- Carries the drive from a central pinion to one wheel's gear in a toy robot's foot. A second one serves the other wheel, as a mirror image.
- Pinion: 10 teeth, module 0.5, 20°, profile shift +0.3, acetal.
- Wheel gear: 28 teeth, same module and shift, acetal, 2.5 mm wide. Its centre is 24.0 mm to the side of the pinion's and 7.5 mm below.
- The gear turns on a fixed 2 mm steel pin, which can be put where the gear needs it, between faces 2.75 mm apart.
- The two idlers must not touch.
- Worst torque at the wheel: 0.057 N m, either way. The wheel turns at 156 rpm.
- Greased once, at assembly.
- Yearly need: 400,000.

Pinion and wheel gear are 25.2 mm apart, and the idler has to span that. With 31 teeth the two centre distances add up to 25.0 mm, which is too short. With 32 they are 10.5 and 15 mm, and the pin stands slightly off the line. The gear is 16.65 mm over its teeth, and its twin's centre is 18.4 mm away, so they clear.

A profile shift of -0.3 matches the neighbours' +0.3 and keeps the plain centre distances. If one wheel takes all the torque, a tooth sees 57 / 7 = 8.1 N. On a 2.5 mm face that is about 20 MPa, in both directions.

Nylon carries this and runs better against acetal than acetal would. Moulding gives finished teeth. The 2.08 mm bore runs free on the pin, with 0.25 mm of end play.

The part in build123d (millimetres):

```python
"""Idler gear."""

import math
from build123d import *

MODULE, SHIFT, BACKLASH = 0.5, 0.3, 0.12
FACE = 2.5
IDLER_TEETH = 32
AXLE_D = 2
GEAR_PLAY = 0.08


def toward(at, distance, degrees):
    return at[0] + distance * math.cos(math.radians(degrees)), at[1] + distance * math.sin(math.radians(degrees))


def teeth(count, shift):
    """Involute teeth of 20 degrees; the first points along +x."""
    pitch, press = MODULE * count / 2, math.radians(20)
    base, root, tip = pitch * math.cos(press), pitch + MODULE * (shift - 1.25), pitch + MODULE * (shift + 0.95)

    def flank(r, k, way):
        roll = math.acos(base / max(r, base))
        half = (MODULE * (math.pi / 2 + 2 * shift * math.tan(press)) - BACKLASH / 2) / (2 * pitch) + math.tan(press) - press - math.tan(roll) + roll
        return toward((0, 0), r, 360 * k / count + way * math.degrees(half))

    radii = (root, (max(root, base) + tip) / 2, tip)
    with BuildSketch() as wheel:
        with BuildLine():
            for k in range(count):
                for way in (-1, 1):
                    ThreePointArc(*(flank(r, k, way) for r in radii))
                Line(flank(tip, k, -1), flank(tip, k, 1))
                Line(flank(root, k, 1), flank(root, k + 1, -1))
        make_face()
    return wheel.sketch


count = IDLER_TEETH
shift = -SHIFT
width = FACE
bore = AXLE_D + GEAR_PLAY

with BuildPart() as gear:
    extrude(teeth(count, shift), width, dir=(0, 0, 1))
    Hole(bore / 2)

result = gear.part
```
